An oil seal of 50 x 62 x 7 mm has to sit in an 80 mm bore, ahead of a motor's front bearing, and come out from the oil side without disturbing that bearing. Measured from the face of a circlip on the oil side, the bearing's outer ring starts at 10 mm and must stay free to move 1 mm toward the circlip. A wave spring, 79 mm outside and 70 mm inside, presses on that ring with 200 N at a working height of 2.5 mm and needs a seat. The shaft is 49.9 mm across and turns at 3,000 rpm. Gear oil must not pass round the outside either. One goes into each of 8,000 motors a year.

The part fills the step between a 62 mm seal and an 80 mm bore, and passes the spring's 200 N on to the circlip. It is turned from 6061-T6 tube in one clamping, so the seal's bore runs true to the outside.

It is 9 mm long, which leaves the bearing its 1 mm. The seal is pressed in from the circlip side, 1 mm deep, against a lip of 56 mm bore; it can be pulled out the same way. The spring lies on a step at 7.5 mm, round a nose of 69 mm that keeps it centred.

Outside, 79.95 mm slides easily into the bore. A groove 76.8 mm across and 2.7 mm wide takes an O-ring of 2 mm cord, squeezed by about 20%, which shuts the oil's way round.

CAD program (CadQuery, mm):

```python
"""Seal carrier. Holds the shaft seal ahead of the bearing, and seats the wave spring. The seal can be changed through the circlip."""

import cadquery as cq

SEAL_OD = 62
SEAL_W = 7
SEAL_SINK = 1
CARRIER_D, CARRIER_L, CARRIER_NOSE_D, CARRIER_LIP_D = 79.95, 9, 69, 56  # the wave spring lies round its nose
CARRIER_GROOVE_D = 76.8
CARRIER_GROOVE = (2.4, 5.1)
WAVE_H = 2.5
FLOAT = 1  # the bearing's room toward the circlip, for the motor's tolerances in length and for heat


def band(inner_r, outer_r, z0, z1):
    """A plain ring."""
    return cq.Workplane("XY", origin=(0, 0, z0)).circle(outer_r).circle(inner_r).extrude(z1 - z0)


SPRING_SEAT_Z = CARRIER_L + FLOAT - WAVE_H
CARRIER_BORES = [(SEAL_OD / 2 + 0.3, 0), (SEAL_OD / 2, SEAL_SINK), (SEAL_OD / 2, SEAL_SINK + SEAL_W), (CARRIER_LIP_D / 2, SEAL_SINK + SEAL_W),
                 (CARRIER_LIP_D / 2, CARRIER_L)]
CARRIER_OUTSIDE = [(CARRIER_D / 2 - 0.3, 0), (CARRIER_D / 2, 0.3), (CARRIER_D / 2, SPRING_SEAT_Z), (CARRIER_NOSE_D / 2, SPRING_SEAT_Z),
                   (CARRIER_NOSE_D / 2, CARRIER_L)]

carrier = (
    cq.Workplane("XZ")
    .polyline([*CARRIER_OUTSIDE, *CARRIER_BORES[::-1]])
    .close()
    .revolve(360, (0, 0), (0, 1))
    .cut(band(CARRIER_GROOVE_D / 2, CARRIER_D, *CARRIER_GROOVE))
)

result = carrier
```
